A toy's water pump needs a piston that a gear draws back 12.6 mm and a spring fires forward. Measure back from the cylinder's closed end, and up from its axis.

- **Bore:** 7.92 mm, widening to 8.25 at 18.7; ends at 19.5. O-ring 4.5 × 2 mm.
- **Nylon sector:** axis 32 back, 8.66 down; module 0.8, 14-tooth blank, shift +0.2. Its first two teeth are joined, two follow. Its wheel runs 4.2 mm to one side.
- **Spring:** 7 mm outside, 5.6 inside, front end at 35 when home, 9.6 to 15.8 N. A fixed guide inside it reaches forward to 54.5.
- **Rubber pad:** rear face at 31.5, from 4.3 to 7.9 up. A dry shot strikes it with an estimated 93 N.
- **Rails:** tops 5.4 up, starting 4.1 to each side, under a roof at 8.0.

It must survive 28,500 shots, greased and wet. 100,000 a year.

Head, rack, spring seat and stop are one acetal moulding: it slides on the rails and runs well on nylon. It parts lengthwise, so the ring's groove and the rack need no slides. The parting line crosses the groove and must be kept flush, or water leaks under the ring.

The 7.7 mm head has a 4.5 mm groove. The ring is squeezed about 12% at home and 7% when drawn, because the bore widens.

The rack's leading tooth is 3 mm thick and the next is left out. The sector's joined teeth enter that gap freely and meet the first tooth on its flank.

The spring bears on a seat 7 mm wide, which passes the gear by 0.7 mm, and is centred by a spigot. Above, a lug runs between the rails, with ears that ride on them. It strikes the pad 3.3 mm above its root: 93 N on a 7 × 3.5 mm section is 21 MPa. A rounded gusset leads this into the rod.

The spigot is 5.1 mm thick at its root, in the spring's 5.6 mm. On a 4 mm spigot the spring could shift 0.8 mm, to 4.3 mm from the middle, and rub on the gear's wheel at 4.2 mm. Here it has 0.3 mm of play and clears the wheel by 0.4 mm. At 5.2 mm the spigot would reach the seat's lower edge, 2.6 mm below the axis.

The model, in build123d:

```python
"""Piston. x runs back and z up; the cylinder's closed end is at x = 42, and its axis at y = 0, z = 10. The rack has no second tooth, so that the sector comes in freely and meets the first on its flank."""

import math
from build123d import *

RIB = 1.1
GAP = 0.1
PUMP_Z = 10
BORE = 8
GROOVE_D = 4.5
BACKLASH = 0.08
SECTOR_MODULE = 0.8
SECTOR_TEETH = 4
SECTOR_X = 74
RACK_W, RACK_ROOT, FIRST_FLANK, FIRST_TOOTH, RACK_RELIEF, PISTON_X, SEAT_X = 4, 8.1, -1.2, 3, 0.2, 43.5, (73.5, 77)
CASE_TOP = 18
RAIL_Z = 15.4
RAIL_Y = 4.1
GUSSET = (16, 0.8, 1.5)
GUIDE_X = 107
MAIN_SPRING = dict(wire=0.7, outer=7, active_coils=17, free_length=49.5, fitted_length=GUIDE_X - SEAT_X[1])  # 9.6 N at home, 15.8 N drawn
X = Vector(1, 0, 0)
Z = Vector(0, 0, 1)
SIDES = (1, -1)


def outline(points, plane=Plane.XY):
    """A closed sketch. (u, v) is a corner, (u, v, r) a rounded one; a list is a smooth run, and an arc if it has three points."""
    runs = [p if isinstance(p, list) else [p[:2]] for p in points]
    with BuildSketch(plane) as sketch:
        with BuildLine():
            for run, following in zip(runs, runs[1:] + runs[:1]):
                if len(run) > 1:
                    (ThreePointArc if len(run) == 3 else Spline)(*run)
                if math.dist(run[-1], following[0]) > 1e-6:
                    Line(run[-1], following[0])
        make_face()
        for u, v, radius in (p for p in points if isinstance(p, tuple) and len(p) == 3):
            fillet(sketch.vertices().sort_by_distance((u, v, 0))[0], radius)
    return sketch.sketch


def oblong(u0, u1, v0, v1, radius=0):
    return [(u, v, radius) if radius else (u, v) for u, v in ((u0, v0), (u1, v0), (u1, v1), (u0, v1))]


def side_plane(y):
    """Sketches in (x, z); lengths count toward -y."""
    return Plane.XZ.offset(-y)


def prism(points, plane, length, draft=0):
    """An outline drawn out from its plane; a positive draft narrows it."""
    with BuildPart() as part:
        extrude(outline(points, plane), abs(length), dir=plane.z_dir * math.copysign(1, length), taper=draft)
    return part.part


def across(points, half_width=80):
    """An (x, z) outline, drawn out to half_width on both sides of y = 0."""
    return prism(points, side_plane(half_width), 2 * half_width)


def post(at, way, d, length, draft=0):
    """A round post or hole, d across where it starts; a positive draft widens it along its way."""
    plane = Plane(at, z_dir=way)
    return Solid.make_cone(d / 2, d / 2 + length * math.tan(math.radians(draft)), length, plane) if draft else Solid.make_cylinder(d / 2, length, plane)


def turned(points, at=(0, 0, 0), way=Z, seam=X):
    """A body of revolution from (along, radius) points."""
    with BuildPart() as part:
        revolve(outline(points, Plane(at, x_dir=way, z_dir=way.cross(seam))), Axis(at, way))
    return part.part


RACK_LINE = RACK_ROOT - 1.25 * SECTOR_MODULE

pitch, lean, tip, r = math.pi * SECTOR_MODULE, SECTOR_MODULE * math.tan(math.radians(20)), RACK_LINE - SECTOR_MODULE, BORE / 2 - 0.15
teeth = [(RACK_RELIEF - k * pitch, pitch / 2 - BACKLASH / 2 - RACK_RELIEF) for k in range(SECTOR_TEETH - 1, 1, -1)] + [(0, FIRST_TOOTH)]
rack = [(SECTOR_X + FIRST_FLANK + x + u, z) for x, thick in teeth for u, z in ((-1.25 * lean, RACK_ROOT), (lean, tip), (thick - lean, tip), (thick + 1.25 * lean, RACK_ROOT))]
top, lug, (length, height, radius) = PUMP_Z + 2, RAIL_Z - RIB, GUSSET
gusset = [(rack[-1][0], lug), (SEAT_X[0], lug), (SEAT_X[0], top + height, radius), (SEAT_X[0] - length, top)]  # braces the lug that strikes the stop pad
with BuildPart() as piston:
    add(turned([(0, 0), (0.05, r - 0.3), (0.4, r), (1.4, r), (1.45, GROOVE_D / 2), (3.95, GROOVE_D / 2), (4, r), (5.4, r), (5.5, 0)], (PISTON_X, 0, PUMP_Z), X, Z))
    add(across([(PISTON_X + 5, RACK_ROOT), *rack, *gusset, (PISTON_X + 5, top)], RACK_W / 2))
    for way in SIDES:  # the spring's seat, which passes the sector's wheel, and its lug, which runs between the rails and the roof
        add(prism(oblong(*SEAT_X, PUMP_Z - 2.6, CASE_TOP - GAP), side_plane(0), way * MAIN_SPRING["outer"] / 2, 0.5))
        add(prism(oblong(*SEAT_X, lug, CASE_TOP - GAP), side_plane(0), way * (RAIL_Y - 0.2), 0.5))
        add(prism(oblong(*SEAT_X, RAIL_Z + GAP, CASE_TOP - GAP), side_plane(0), way * (RAIL_Y + 1.5), 0.5))
    add(post((SEAT_X[1] - 0.5, 0, PUMP_Z), X, 5.1, 7, -2))  # centres the spring, which would else rub on the sector's wheel

result = piston.part
```
